Please design the cross wall that ties a mobile robot's two side walls together ahead of its battery. Measure sideways from the robot's middle and upward from the floor.

The side walls' inner faces are at 150 left and right, and the base plate's top is at 34.5. The load's thrust in bends tries to rack the walls with about 0.35 kN at the top. The battery's hold-down rests on this wall at 160 high and is fixed at 42 either side. A connector block stands on the same top face, fixed at 64 and 132 on the right. Two clips for a 5 mm cable sit on the rear face at 85 either side, their screws 150.5 high. A bundle of leads up to 30 wide climbs the front face in the middle and is tied there.

Spare metal counts against the robot's mass limit. 300 a year.

This is a flat frame, 300 wide and 125.5 high, laser-cut from the 9.5 mm S355 plate that a top edge with M5 threads needs. The threads are 11 deep, at 42 either side for the hold-down and at 64 and 132 for the connectors. They are drilled after welding, with the two M4 holes for the clips.

Two windows of 110 x 69.5 take out 1.1 kg. They leave 28 mm above and below, so the edge threads end well clear of the opening. The posts are 25 wide at the sides and 30 in the middle, where the leads climb and a tie can pass round. With 0.35 kN shared by three posts that bend over half the window's height, the stress is only about 4 MPa. The windows' 20 mm corners keep the frame free of notches.

CAD program (FreeCAD, mm):

```python
"""Rear wall, lying flat: x is to the robot's right, y up from the floor, z rearward from the front face."""

import FreeCAD as App
import Part
from FreeCAD import Vector

PLATE = 9.53
CLEARANCE = 25
BED = CLEARANCE + PLATE
WALL_Y = 150
REAR_WALL = (215, 160)
CONNECTORS_AT = [(-280, 50), (REAR_WALL[0], 98)]  # middles of the front and rear connector blocks: along the robot, and to its right
FEED_D = 5
CLIP_Y = 85
CLIP_Z = (127, 140)
Y = Vector(0, 1, 0)
Z = Vector(0, 0, 1)
SIDES = (-1, 1)  # left and right, or front and rear


def grid(dx, dy, x=0, y=0):
    return [(x + i * dx, y + k * dy) for i in (SIDES if dx else [0]) for k in (SIDES if dy else [0])]


PITCH = {4: 0.7, 5: 0.8}


def tapped_in(at, way, d, depth):
    """A tapped hole whose mouth faces that way, with its tap drill's deeper, pointed end."""
    drill_d = round(d - PITCH[d] + 0.001, 1)
    drill_depth = depth + 3 * PITCH[d]
    return [
        Part.makeCylinder(d / 2, depth, at, -way),
        Part.makeCylinder(drill_d / 2, drill_depth, at, -way),
        Part.makeCone(drill_d / 2, 0, 0.3 * drill_d, at - way * drill_depth, -way),
    ]


def tapped_through(points, z, d, thickness):
    return [Part.makeCylinder(d / 2, thickness + 3 * PITCH[d], Vector(x, y, z), -Z) for x, y in points]


CONNECTOR_EARS = grid(0, 34)


def around(centre, points):
    return [(centre[0] + x, centre[1] + y) for x, y in points]


def cross_wall(top, thickness):
    wall = Part.makeBox(2 * WALL_Y, top - BED, thickness, Vector(-WALL_Y, BED, 0))
    width, height = 110, top - BED - 56
    for x, y in grid(70, 0, 0, (BED + top) / 2):
        window = Part.makeBox(width, height, thickness, Vector(x - width / 2, y - height / 2, 0))
        corners = [e for e in window.Edges if abs(e.CenterOfMass.z - thickness / 2) < 0.001]
        wall = wall.cut(window.makeFillet(20, corners))
    return wall


STRAP_SCREWS = (-42, 42)
CLIP_EAR = 8


def clip_screws(d, z):
    return grid(CLIP_Y, 0, 0, z + d / 2 + CLIP_EAR)


REAR_WALL_HOLES = ([h for y in (*STRAP_SCREWS, *(y for _, y in around(CONNECTORS_AT[1], CONNECTOR_EARS))) for h in tapped_in(Vector(y, REAR_WALL[1], PLATE / 2), Y, 5, 11)]
                   + tapped_through(clip_screws(FEED_D, CLIP_Z[1]), PLATE, 4, PLATE))

result = cross_wall(REAR_WALL[1], PLATE).cut(REAR_WALL_HOLES).removeSplitter()
Part.show(result)
```
